Carrying the magnets and toothed steel stacks of a stepper motor at 1,000 rpm, this part must keep them true in a 0.1 mm air gap and must not lead the magnets' flux from one stack to the next. Measured from its front end, 608 bearings (8 mm bore, 7 wide) sit at 8 to 15 mm and 69 to 76 mm, and stacks with a 10 mm bore fill 18.5 to 66.5 mm, pressed on from the front. A hardened pinion with a stem 5.03 mm across and 7 long is pressed into the front end after the bearing, which its teeth don't pass, and the nose runs in an 8.5 mm hole; torque reaches 1.9 N m, and 20,000 are needed a year.

Ordinary steel would short the magnets, so I take austenitic 303, which also turns well. All seats are ground between centres, since run-out comes straight off the air gap.

The diameters step up from the front. A 7.98 mm nose lets the bearing slide to its 8.005 mm seat. A 9.98 mm lead, 2 mm long, squares each stack before it meets the 10.03 mm press seat. An 11.5 mm collar stops the stacks and the rear bearing. Reliefs 0.8 mm wide let the grinding wheel run out at the shoulders.

The pinion's hole is reamed to 5 mm, 7.5 mm deep, and its 60° mouth is the front grinding centre. The wall round it is 1.5 mm and yields at full interference. The reamed length ends where the bearing seat begins, so the swelling stays in the nose.

The model, in build123d:

```python
"""Rotor shaft. Austenitic, so that it does not short the magnets; its nose is reamed for the hardened pinion.

Z runs toward the rear from the gearbox's mounting face, so the shaft's front end lies at z = 30.
"""

import math
from build123d import *

CASE_L = 33
FRONT_CAP_L = 12
STACK_L = 54
STACK_AT = CASE_L + FRONT_CAP_L
REAR_CAP_AT = STACK_AT + STACK_L
LEAD_IN = 0.3
SECOND_WHEEL_W = 6
OUTPUT_WHEEL_W = 8.5
MOTOR_PINION_W = 6
WHEEL_GAP = 0.5
DRIVE_PRESS = 0.03  # interference of a seat that carries torque without a key
SLIDE = 0.02  # play on the lead of a seat, where a part stands square and can still be turned
STEM_D, STEM_L = 5, 7  # of the motor pinion, pressed into the rotor shaft
BEARING_608 = (8, 22, 7, 12.5)  # bore, outside, width, outside of the inner ring
WASHER_T = 0.5
WAVE_H = 1.2
SHIM_T = 0.3
BUSH_TOP_AT = 8
RELIEF_DEPTH = 0.5
CENTRE_D, CENTRE_SINK_D, CENTRE_DEPTH = 1.6, 2.5, 3
UNDERCUT_W, UNDERCUT_DEPTH = 0.8, 0.15  # grinding relief at a shoulder
ROTOR_SEAT_D, ROTOR_LEAD_L, ROTOR_COLLAR_D = 10, 2, 11.5
STEM_SINK_D, STEM_REAMED, STEM_DRILLED = 5.6, STEM_L + 0.5, STEM_L + 1.5  # the pinion's hole, whose mouth is the grinding centre
BEARING_PRESS = 0.005
GEARS_AT = BUSH_TOP_AT + WASHER_T
SECOND_WHEEL_AT = GEARS_AT + OUTPUT_WHEEL_W + WHEEL_GAP
FIRST_WHEEL_AT = SECOND_WHEEL_AT + SECOND_WHEEL_W + WHEEL_GAP
NOSE_AT = FIRST_WHEEL_AT + MOTOR_PINION_W
SHEET = 0.5
CUP_SHEETS = 21  # the die gauges the strip, and a sheet more or less sets each cup to within 0.25
MAGNET_T = 2.5
SPACER_T = 1
REAR_GAP = 0.5  # from the rotor to the rear pilot; 1.5 is left at the front, where the errors of cups and magnets add up to 1.25 at most
CUP_L = CUP_SHEETS * SHEET
SET_L = 2 * CUP_L + MAGNET_T
ROTOR_L = 2 * SET_L + SPACER_T
PILOT_H = 2
REAR_SEAT_DEPTH = 8.5
FRONT_BEARING_AT = STACK_AT - BEARING_608[2]
SHIM_AT = REAR_CAP_AT + REAR_SEAT_DEPTH - SHIM_T
WAVE_AT = SHIM_AT - WAVE_H
REAR_BEARING_AT = WAVE_AT - BEARING_608[2]
ROTOR_AT = REAR_CAP_AT - PILOT_H - REAR_GAP - ROTOR_L


def turned(points):
    """A solid of revolution about Z, from its half section as (diameter, z)."""
    with BuildPart() as solid:
        with BuildSketch(Plane.XZ):
            Polygon([(d / 2, z) for d, z in points], align=None)
        revolve(axis=Axis.Z)
    return solid.part


def drilled(d, mouth, end):
    """The room of a blind hole that ends in the drill's point."""
    return turned([(0, mouth), (d, mouth), (d, end), (0, end + math.copysign(0.3 * d, end - mouth))])


ROTOR_SHAFT = (NOSE_AT, [
    (BEARING_608[0] - SLIDE, FRONT_BEARING_AT - RELIEF_DEPTH, True),  # the nose, over which the front bearing passes
    (BEARING_608[0] + BEARING_PRESS, STACK_AT, True),
    (ROTOR_SEAT_D - SLIDE, STACK_AT + ROTOR_LEAD_L, True),
    (ROTOR_SEAT_D + DRIVE_PRESS, ROTOR_AT + ROTOR_L, True),
    (ROTOR_COLLAR_D, REAR_BEARING_AT, False),
    (BEARING_608[0] + BEARING_PRESS, WAVE_AT, True)])


def shaft_profile(shaft, extra=0):
    """The outline as (diameter, z), chamfered at each free corner; extra is grinding stock on the diameter."""
    start, steps = shaft
    sizes = [0] + [d for d, _, _ in steps] + [0]
    points = []
    for k, (d, end, ground) in enumerate(steps):
        size, lead = d + extra * ground, LEAD_IN + extra * ground / 2
        points += [(d - 2 * LEAD_IN, start), (size, start + lead)] if sizes[k] < d - LEAD_IN else [(size, start)]
        points += [(size, end - lead), (d - 2 * LEAD_IN, end)] if sizes[k + 2] < d - LEAD_IN else [(size, end)]
        start = end
    return points


def undercuts(shaft):
    """The relief at each shoulder of a ground step, as (diameter of its floor, from, to)."""
    start, steps = shaft
    sizes = [0] + [d for d, _, _ in steps] + [0]
    grooves = []
    for k, (d, end, ground) in enumerate(steps):
        if ground and sizes[k] > d + LEAD_IN:
            grooves.append((d - 2 * UNDERCUT_DEPTH, start, start + UNDERCUT_W))
        if ground and sizes[k + 2] > d + LEAD_IN:
            grooves.append((d - 2 * UNDERCUT_DEPTH, end - UNDERCUT_W, end))
        start = end
    return grooves


def groove(d, start, end):
    return turned([(d, start), (d + 2, start), (d + 2, end), (d, end)])


def sink_depth(mouth, hole):
    """Of a centre's 60 degree cone."""
    return (mouth - hole) / 2 / math.tan(math.radians(30))


def centre_hole(mouth, way):
    depths = [(0, 0), (CENTRE_SINK_D, 0), (CENTRE_D, sink_depth(CENTRE_SINK_D, CENTRE_D)), (CENTRE_D, CENTRE_DEPTH), (0, CENTRE_DEPTH + 0.3 * CENTRE_D)]
    return turned([(d, mouth + way * z) for d, z in depths])


def shaft_blank(shaft):
    points = shaft_profile(shaft)
    with BuildPart() as blank:
        add(turned([(0, points[0][1]), *points, (0, points[-1][1])]))
        for relief in undercuts(shaft):
            add(groove(*relief), mode=Mode.SUBTRACT)
        add(centre_hole(points[0][1], 1), mode=Mode.SUBTRACT)
        add(centre_hole(points[-1][1], -1), mode=Mode.SUBTRACT)
    return blank.part


with BuildPart() as shaft:
    add(shaft_blank(ROTOR_SHAFT))
    with Locations((0, 0, NOSE_AT)):
        add(drilled(STEM_D - 0.2, 0, STEM_DRILLED), mode=Mode.SUBTRACT)
        add(turned([(0, 0), (STEM_SINK_D, 0), (STEM_D, sink_depth(STEM_SINK_D, STEM_D)), (STEM_D, STEM_REAMED), (0, STEM_REAMED)]), mode=Mode.SUBTRACT)

result = shaft.part
```
